- A fork that carries a drone's right front motor and tilts it from level to 105° up.
- Datum: the pivot's middle, motor level.
- It straddles an arm 21 mm wide, whose nose reaches 13.5 mm ahead of the pivot. An M3 axle clamps two flanged bearings, 3 x 8 x 4 mm with flanges 9.5 x 0.9, on a spacer 22 mm long. The axle's nut is outboard and needs a guard.
- The servo's link acts on the inboard side, 11 mm from the pivot, 52.5° behind straight down. Its ball, 5 mm wide, takes an M2 screw. Link force: up to 90 N.
- Motor: base 26 mm across, four M3 holes on a 19 mm circle, screws M3 x 8; three 2.3 mm leads come from below.
- Thrust 13.9 N through the pivot, torque 0.22 N m. The motor gets warm.
- Outdoors, -20 to 40 °C. 60 a year.

Slack here would let the motor wander, so the bearings' fit comes first. The seats are reamed to 7.95 mm for a light press on 8 mm rings. Each cheek is 4 mm thick, as wide as a bearing, and the flanges outside keep the bearings from moving inward.

The cheeks stand 22.4 mm apart, 0.7 mm clear of the arm on each side. The motor's plate starts 14 mm ahead of the pivot, which leaves 0.5 mm to the arm's nose; a little below level they meet and stop the cradle.

The plate is 8 mm thick for stiffness. The screw heads are sunk until 4 mm remains under them, and a slot lets the leads out downward.

The inboard cheek grows a lobe for the link's insert, 11 mm from the pivot. The outboard one carries a collar round the nut.

PA12 bears the motor's warmth. The cradle is solid, because the link pulls with up to 90 N, and is printed on its side with the bearing seats upright.

The model, in build123d:

```python
"""Cradle right."""

import math
from functools import cache
from build123d import *

CUT = Mode.SUBTRACT
FAR = 700                        # beyond every piece
UP, DOWN, FORE, AFT, LEFT, RIGHT = (Vector(v) for v in ((0, 0, 1), (0, 0, -1), (1, 0, 0), (-1, 0, 0), (0, 1, 0), (0, -1, 0)))


def block(x=(-FAR, FAR), y=(-FAR, FAR), z=(-FAR, FAR)):
    return Solid.make_box(*(max(r) - min(r) for r in (x, y, z)), Plane((min(x), min(y), min(z))))


def about(middle, width):
    return middle - width / 2, middle + width / 2


def rod(start, end, d, d_end=None):
    way = Vector(end) - Vector(start)
    if d_end is None:
        return Solid.make_cylinder(d / 2, way.length, Plane(start, z_dir=way))
    return Solid.make_cone(d / 2, d_end / 2, way.length, Plane(start, z_dir=way))


def bore(mouth, way, d, depth, lead_in=0):
    """A hole from its mouth along `way`, with a chamfer at the mouth."""
    mouth = Vector(mouth)
    hole = rod(mouth, mouth + way * depth, d)
    return hole + rod(mouth, mouth + way * lead_in, d + 2 * lead_in, d) if lead_in else hole


SLIDE = 0.3
M2_HOLE = 3
M3_CLEAR = 3.4
M3_HEAD = 6.3
CRANK = 11                       # from the pivot to the link's screw
MOTOR_CIRCLE, MOTOR_GRIP = 19, 4            # standard motor base: four M3 on a 19 circle; plate under their heads


def motor_holes(turn=45):
    return [(MOTOR_CIRCLE / 2 * math.cos(a), MOTOR_CIRCLE / 2 * math.sin(a)) for a in (math.radians(turn + 90 * k) for k in range(4))]


TILT_RANGE = 105
CHEEK, CHEEK_R, CAP_WIDE = (11.2, 15.2), 9.5, 21
PLATE, PLATE_D = (14, 22), 27    # the cradle's motor plate, from the pivot
PIVOT_BEARING = (3, 8, 4, 9.5, 0.9)             # flanged ball bearing F693ZZ
BEARING_SEAT = 7.95              # reamed for a press; the flanges and the axle keep the bearings in
SPACER = (4.5, 3.2, 22)
BEARING_Y = SPACER[2] / 2
LEAD_WIDE = 7.2
CRANK_WAY = Vector(-math.sin(math.radians(TILT_RANGE / 2)), 0, -math.cos(math.radians(TILT_RANGE / 2)))


def across(x):
    return Plane((x, 0, 0), x_dir=LEFT, z_dir=FORE)


@cache
def make_cradle_left():
    """About the pivot, with the motor's axis along x."""
    wide, flange, lip = PIVOT_BEARING[2:]
    pin = CRANK_WAY * CRANK
    with BuildPart() as piece:
        with BuildSketch(across(PLATE[0])):
            Circle(PLATE_D / 2)
            Rectangle(2 * CHEEK[1], 16)
        extrude(amount=PLATE[1] - PLATE[0])
        for y in (CHEEK[0], -CHEEK[1]):
            with BuildSketch(Plane((0, y, 0), x_dir=FORE, z_dir=LEFT)):
                Circle(CHEEK_R)
                Polygon((0, CHEEK_R), (0, -CHEEK_R), (PLATE[0], -8), (PLATE[0], 8), align=None)
                if y < 0:
                    with Locations((pin.X, -pin.Z)):
                        Circle(3.4)
            extrude(amount=CHEEK[1] - CHEEK[0], dir=LEFT)
        add(rod((0, CHEEK[1], 0), (0, CAP_WIDE, 0), 2 * CHEEK_R - 0.4, 2 * CHEEK_R - 1.6))     # guard round the axle's nut
        add([rod((0, -CHEEK[1], 0), (0, CHEEK[1], 0), BEARING_SEAT), bore((0, CHEEK[1], 0), LEFT, flange + 2.5, 10)], mode=CUT)
        add([bore(way * (BEARING_Y + wide - lip), way, flange + SLIDE, 2) for way in (LEFT, RIGHT)], mode=CUT)
        add(bore(pin + RIGHT * CHEEK[1], LEFT, M2_HOLE, CHEEK[1] - CHEEK[0]), mode=CUT)
        for y, z in motor_holes():
            add([bore((PLATE[0], y, z), FORE, M3_CLEAR, 10), bore((PLATE[0], y, z), FORE, M3_HEAD, PLATE[1] - PLATE[0] - MOTOR_GRIP)], mode=CUT)
        add([bore((PLATE[0], 0, 0), FORE, 8, 10), block(PLATE, about(0, LEAD_WIDE), (-FAR, 0))], mode=CUT)      # the shaft's end; the leads
        y, z = motor_holes()[-1]
        add(block((PLATE[0], PLATE[1] - MOTOR_GRIP), (-y, y), about(z, M3_HEAD)), mode=CUT)
    return piece.part


left = make_cradle_left()

with BuildPart() as piece:
    add(left.mirror(Plane.XZ))

result = piece.part
```
